Thin rods brace the arms of a spraying drone and come off by hand. This is the end fitting that joins a rod to a screw.

- The rod is carbon tube, 10 mm outside and 8 mm inside. Its end stops 17 mm from the screw's axis.
- The M3 screw stands square to the rod, in a gap 5 mm high between flat faces. The rod's axis runs at mid-gap.
- At some ends the lower face belongs to a bar whose corner reaches 12.7 mm from the screw, measured along the rod.
- Load along the rod: up to 20 N, either way.
- Wet and dusty, with traces of crop chemical.
- Yearly need: 1,600.

With only 20 N to carry, fit decides the shape. A 10 mm bar of 6061 matches the rod's outside, so I turn the fitting from that and mill two flats.

The flats leave a 5 mm tongue that fills the gap. They run 13 mm from the screw towards the rod. The round body stands 2.5 mm proud of the tongue on each side, so it must start beyond the bar's corner at 12.7 mm; it clears by 0.3 mm. The shoulder at 17 mm meets the tube's end.

A 7.9 mm spigot enters the tube by 20 mm, leaving 0.05 mm all round for adhesive. The bond covers π x 7.9 x 20 = 496 mm², far more than 20 N asks. The cross hole is 3.2 mm, and the nose ends 5 mm past the hole's centre with its edge bevelled. The piece is anodised.

The model, in build123d:

```python
"""Rod eye, drawn with the rod upright: z = 0 on the screw's axis, which lies along X, and the rod is toward +Z."""

from functools import cache
from build123d import *

ROD_D, ROD_BORE, EYE_T, EYE_NOSE, EYE_FLAT, EYE_SHOULDER, EYE_SPIGOT = 10, 8, 5, 5, 13, 17, 20
DOWN = (Align.CENTER, Align.CENTER, Align.MAX)


def revolved(profile):
    """A turned piece from its half section, (radius, height)."""
    with BuildPart() as piece:
        with BuildSketch(Plane.XZ):
            Polygon(*profile, align=None)
        revolve(axis=Axis.Z)
    return piece.part


def bar(start, end, d):
    """A cylinder from point to point: a hole, a boss or a passage."""
    way = Vector(end) - Vector(start)
    return Solid.make_cylinder(d / 2, way.length, Plane(origin=start, z_dir=way))


EYE_PROFILE = [(0, -EYE_NOSE), (ROD_D / 2 - 2, -EYE_NOSE), (ROD_D / 2, 2 - EYE_NOSE), (ROD_D / 2, EYE_SHOULDER), (ROD_BORE / 2 - 0.05, EYE_SHOULDER),
               (ROD_BORE / 2 - 0.05, EYE_SHOULDER + EYE_SPIGOT - 0.6), (ROD_BORE / 2 - 0.65, EYE_SHOULDER + EYE_SPIGOT), (0, EYE_SHOULDER + EYE_SPIGOT)]


@cache
def make_rod_eye():
    with BuildPart() as piece:
        add(revolved(EYE_PROFILE))
        with Locations((EYE_T, 0, EYE_FLAT), (-EYE_T, 0, EYE_FLAT)):
            Box(EYE_T, ROD_D, EYE_FLAT + EYE_NOSE, align=DOWN, mode=Mode.SUBTRACT)
        add(bar((-ROD_D, 0, 0), (ROD_D, 0, 0), 3.2), mode=Mode.SUBTRACT)
    return piece.part


result = make_rod_eye()
```
